The thin steel floor of a cutting table needs support between its sides. Two joists run lengthwise under each of two bays, on bought levelling feet that stand on the shop floor. That makes 400 joists a year.

Datum: the bay's middle and the joist's top, which is 114.5 above the shop floor.

- Floor pans stand on the joist with the edges of their flanges, at 0, ±452 and up to ±904.
- Bosses for the pans' screws will be welded on top at ±226 and ±678.
- Cross braces stand just above the top from ±905 outward.
- A tie crosses over the joist and straddles it with a notch 46 wide.
- Feet: M10 studs, 104 high overall, two to a joist, placed where you like. Nut and lock nut go beneath the joist.

A person of 800 N may stand anywhere on the floor, even over a joist's end. Slag adds a spread load.

Pan flanges stand on this part and bosses are welded to it, so it needs a flat top and stiffness both ways. Square tube gives that: S235, 40 × 40 × 2 mm, sawn, drilled and oiled. It fits the tie's notch with 3 mm on each side.

The top is 1808 mm long, so that the outermost flanges, at ±904 mm, still stand on it. Both ends are mitred at 45° and the underside is 40 mm shorter at each end.

The feet stand 550 mm either side of the middle. The overhanging ends then relieve the middle when slag lies along the whole joist. The worst case is a person over an end: 800 N × 354 mm / 2820 mm³ = 100 MPa, taken where the foot's hole weakens the tube.

Those 11 mm holes go through the lower wall only. The M10 studs rise into the tube, which gives them room for adjustment, and the top wall stays whole.

The part in CadQuery (millimetres):

```python
"""Floor joist. A tube along y, its ends cut back under the cross braces, with a hole for the stud of each foot.

The origin is the tube's centre: the brief's datum, the joist's top, is at z = 20.
"""

import cadquery as cq

SIDES = (-1, 1)
CLEAR = {3: 3.4, 4: 4.5, 5: 5.5, 6: 6.6, 8: 9, 10: 11}  # ISO 273 medium clearance holes
PAN_W = 452
PANS_Y = [(k - 1.5) * PAN_W for k in range(4)]  # from the middle of a bay
JOIST = 40
JOIST_WALL = 2
JOIST_R = 4
JOIST_L = len(PANS_Y) * PAN_W
LEVELLER_Y = 550

bore = (
    cq.Workplane("XY")
    .box(JOIST - 2 * JOIST_WALL, JOIST_L, JOIST - 2 * JOIST_WALL)
    .edges("|Y")
    .fillet(JOIST_R - JOIST_WALL)
)
stud_holes = (
    cq.Workplane("XY", origin=(0, 0, -JOIST / 2))
    .pushPoints([(0, s * LEVELLER_Y) for s in SIDES])
    .circle(CLEAR[10] / 2)
    .extrude(JOIST_WALL)
)
tube = (
    cq.Workplane("YZ")
    .polyline([
        (-JOIST_L / 2, JOIST / 2),
        (JOIST_L / 2, JOIST / 2),
        (JOIST_L / 2 - JOIST, -JOIST / 2),
        (-JOIST_L / 2 + JOIST, -JOIST / 2),
    ])
    .close()
    .extrude(JOIST / 2, both=True)
    .edges("|Y")
    .fillet(JOIST_R)
    .cut(bore)
    .cut(stud_holes)
)

result = tube
```
